A gas strut ends in an eye that carries 223 N of thrust from a welded steel cap to a pivot pin. With the pin's axis as datum, the cap's flat face, 12 mm across, lies 9.5 mm away, and the pin's shoulder is 5.7 mm in diameter and 3.3 mm long. Beside the eye turns a bracket's ear, 15 mm wide; the bracket's flat foot passes 11.5 mm from the axis, with a 2 mm radius in the corner. The eye must swing freely through at least 110° for 20,000 cycles, greased, with 0.1 to 0.3 mm of play both across and along the pin. 500,000 a year.

A flat lug does this job, and a stamping is the cheapest way to it: S235, which welds to the cap, 3 mm thick. On the 3.3 mm shoulder that leaves 0.3 mm of end play. The 6 mm hole gives another 0.3 mm round the pin, and bearing pressure is only 223 / (5.7 × 3) = 13 MPa, so no bush is needed.

The eye has a 7.5 mm radius. This leaves 4.5 mm of metal round the hole and 4 mm to the bracket's foot as it swings past. From there the sides taper by 9° towards the cap. With its corners rounded by 1.5 mm, the straight root is 9.6 mm wide and lies wholly on the cap's 12 mm flat. The weld section is 9.6 × 3 = 29 mm², or about 8 MPa under the thrust. Hole and outline are simple cuts through one thickness.

The part in FreeCAD (millimetres):

```python
"""Tube eyelet."""

from math import cos, radians, sin, tan

import FreeCAD as App
import Part
from FreeCAD import Vector

eye_t = 3
lug_r, lug_reach, lug_taper, lug_corner = 7.5, 9.5, 9, 1.5
lug_root = 2 * (lug_r / cos(radians(lug_taper)) - lug_reach * tan(radians(lug_taper)))
eye_hole = 6

# where the tapered sides run tangent into the eye
tangent_x = lug_r * sin(radians(lug_taper))
tangent_y = lug_r * cos(radians(lug_taper))

p1 = Vector(tangent_x, tangent_y, 0)
p2 = Vector(tangent_x, -tangent_y, 0)
p3 = Vector(lug_reach, -lug_root / 2, 0)
p4 = Vector(lug_reach, lug_root / 2, 0)

outline = Part.Wire([
    Part.Arc(p1, Vector(-lug_r, 0, 0), p2).toShape(),
    Part.LineSegment(p2, p3).toShape(),
    Part.LineSegment(p3, p4).toShape(),
    Part.LineSegment(p4, p1).toShape(),
])
lug = Part.Face(outline).extrude(Vector(0, 0, eye_t))

corners = [
    e for e in lug.Edges
    if all(abs(v.X - lug_reach) < 1e-4 for v in e.Vertexes)
    and abs(e.Vertexes[0].Z - e.Vertexes[-1].Z) > eye_t / 2
]
lug = lug.makeFillet(lug_corner, corners)
lug = lug.cut(Part.makeCylinder(eye_hole / 2, eye_t))

result = lug
Part.show(result)
```
